The motor and switch cables of a floor-standing robot end on this part, which closes an opening in the pedestal's side wall. The opening is 170 wide and 350 high. From its centre, the wall has M6 threads at ±97 across and ±151 up.

It must carry:
- three power and three hybrid sockets, M20x1.5, and three signal and two sensor sockets, M16x1.5; their threads are 8 long. Plug nuts are 28 across, signal nuts 22, sensor nuts 17;
- six M12x0.75 push buttons;
- two M22x1.5 air unions;
- the cabinet's multipole socket: body 106 x 34, M4 screws on 130 x 32;
- behind it, a 140 x 84 circuit board on M3 spacers, at -65, 0 and 65 across and ±37 up from the board's centre;
- an M6 earth screw, with a cable lug on each face of the part.

Plugs are pulled by hand, indoors, among chips and dust. We need 40 a year.

Nearly everything here is a hole in a flat sheet, so I laser-cut it from S235 and tap it. The ten M3 and M4 holes are only marked by the laser and then drilled: their cores, 2.5 and 3.3 mm, are too small to cut cleanly through 6 mm. At 6 mm thick, the coarsest threads, of 1.5 mm pitch, still get four turns, and the sockets' 8 mm threads reach through.

The plate is 218 x 374 mm. It laps the opening by 24 mm at the sides, where the four screws sit, and by 12 mm at top and bottom.

The nine large sockets stand in three rows at 52 mm pitch. That leaves at least 24 mm between plug nuts for fingers. The six buttons have a row of their own at the top, 26 mm apart. The multipole socket goes at the bottom, in a 112 x 36 mm cut-out that clears its body by 3 mm at each end and 1 mm above and below.

The board's six M3 threads lie in the band between that cut-out and the sensor sockets, so nothing on the front meets the board behind. The program draws the edge sharp: it must be broken by 0.4 mm all round, as hands touch it. Then the plate is painted, but not in its threads, nor within 12 mm of the earth screw's centre on either face, where the lugs need bare metal.

CAD program (OpenSCAD, mm):

```openscad
// Connector plate.

$fn = 96;

CLEAR_M6 = 6.6;
// panel thread
MOTOR = 20;
SIGNAL = 16;
HYBRID = 20;
SENSOR = 16;
PANEL_T = 6;
PANEL_LAP = 24;
HATCH_W = 170;
HATCH_H = 350;
SOCKET_PITCH = 52;
SOCKET_Y = 70;
SENSOR_XS = [-48, -72];
SENSOR_Y = -24;
BUTTON_D = 12;
BUTTON_PITCH = 26;
BUTTON_Y = 158;
MULTIPOLE_Y = -147;
MULTIPOLE_PITCH = 130;
UNION_THREAD = 22;
UNION_XS = [26, 72];
OUTLET_ROW = -7;
EARTH_X = -26;
BOARD_W = 140;
BOARD_H = 84;
BOARD_Y = -78;
BOARD_IN = 5;

function grid(half_x, half_y) =
    [for (sx = [1, -1], sy = [1, -1]) [sx * half_x, sy * half_y]];

module holes(places, d) {
    for (place = places)
        translate(place) circle(d = d);
}

module rounded_rectangle(w, h, r) {
    offset(r = r) square([w - 2 * r, h - 2 * r], center = true);
}

HATCH_BOLTS = grid((HATCH_W + PANEL_LAP) / 2, HATCH_H / 2 - PANEL_LAP);
SOCKET_SPOTS = concat(
    [for (j = [1, 0, -1], i = [-1, 0, 1]) [i * SOCKET_PITCH, SOCKET_Y + j * SOCKET_PITCH]],
    [for (x = SENSOR_XS) [x, SENSOR_Y]]
);
SOCKET_KINDS = [
    SIGNAL, MOTOR, SIGNAL,
    SIGNAL, MOTOR, MOTOR,
    HYBRID, HYBRID, HYBRID,
    SENSOR, SENSOR
];
BUTTONS = [for (k = [0:5]) [(k - 2.5) * BUTTON_PITCH, BUTTON_Y]];
UNION_SPOTS = [for (x = UNION_XS) [x, OUTLET_ROW]];
PLATE_EARTH = [EARTH_X, OUTLET_ROW];
MULTIPOLE_BOLTS = grid(MULTIPOLE_PITCH / 2, 16);
BOARD_BOLTS = [for (i = [-1, 0, 1], j = [-1, 1])
    [i * (BOARD_W / 2 - BOARD_IN), j * (BOARD_H / 2 - BOARD_IN)]];

module plate() {
    linear_extrude(height = PANEL_T)
        difference() {
            rounded_rectangle(HATCH_W + 2 * PANEL_LAP, HATCH_H + PANEL_LAP, 6);
            holes(HATCH_BOLTS, CLEAR_M6);
            translate([0, MULTIPOLE_Y]) {
                rounded_rectangle(MULTIPOLE_PITCH - 18, 36, 3);
                holes(MULTIPOLE_BOLTS, 4);
            }
            for (n = [0:len(SOCKET_SPOTS) - 1])
                holes([SOCKET_SPOTS[n]], SOCKET_KINDS[n]);
            holes(BUTTONS, BUTTON_D);
            holes(UNION_SPOTS, UNION_THREAD);
            holes([PLATE_EARTH], 6);
            translate([0, BOARD_Y]) holes(BOARD_BOLTS, 3);
        }
}

plate();
```
